Two lift cylinders raise a forklift's mast, and each needs a barrel, 400 a year, rated for oil at 130 bar. Measured from the face where the piston rests, the base's 44.8 mm spigot enters 10 mm from below, the piston is 60 mm long with a seal for a 45 mm bore and travels 1,475 mm, and the gland then reaches 50 mm down into the mouth. A collar that carries the gland is welded round the top 25 mm and goes on above the barrel's edge with a cone that opens from 45.9 to 48.6 mm over 5 mm, a clamp grips the outside between 1,355 and 1,415 mm, and the mast's rail passes 40 mm in front of the axis.

The lengths add up: 10 for the spigot, 60 for the piston, 1,475 of travel and 50 for the gland make 1,595 mm.

I saw it from S355 cylinder tube that comes honed to 45 H8, so the seal's running surface is bought finished and no long bore has to be machined. The wall is 5 mm. At 130 bar the bore sees 13 x (27.5² + 22.5²) / (27.5² - 22.5²) = 66 MPa, a modest stress for this steel, and there is enough wall to weld base and collar to. The 55 mm outside leaves 12.5 mm to the rail.

The seal has to enter past the top edge. A lead-in of about 15 degrees is ground there, opening the bore to 46 mm over the last 1.8 mm, and the collar's cone carries it on to 48.6 mm, so the lips aren't cut. The outside stays plain for the clamp.

CAD program (FreeCAD, mm):

```python
"""Cylinder barrel, upright about its axis. z = 0 is the floor under the truck; the face where the piston rests is at z = 175."""

import FreeCAD as App
import Part
from FreeCAD import Vector

STROKE, DROP = 1450, 25  # up and down from the travelling height; fully down the blades lie 10 to 45 over the floor
BARREL_R = 27.5
BORE_R = 22.5
BASE_TOP = 175
PISTON = 60
GLAND = 50
PISTON_Z = BASE_TOP + DROP
BARREL_TOP = PISTON_Z + PISTON + STROKE + GLAND


def turn(profile):
    """Revolves corners (r, z) about the z axis."""
    points = [Vector(r, 0, z) for r, z in profile]
    face = Part.Face(Part.makePolygon(points + points[:1]))
    return face.revolve(Vector(0, 0, 0), Vector(0, 0, 1), 360)


BARREL_MOUTH = [(BORE_R, BARREL_TOP - 1.8), (BORE_R + 0.48, BARREL_TOP)]  # with the collar's cone, a 15 degree lead-in for the seal

tube = turn([(BORE_R, BASE_TOP - 10), (BARREL_R, BASE_TOP - 10), (BARREL_R, BARREL_TOP), *BARREL_MOUTH[::-1]])

result = tube
Part.show(result)
```
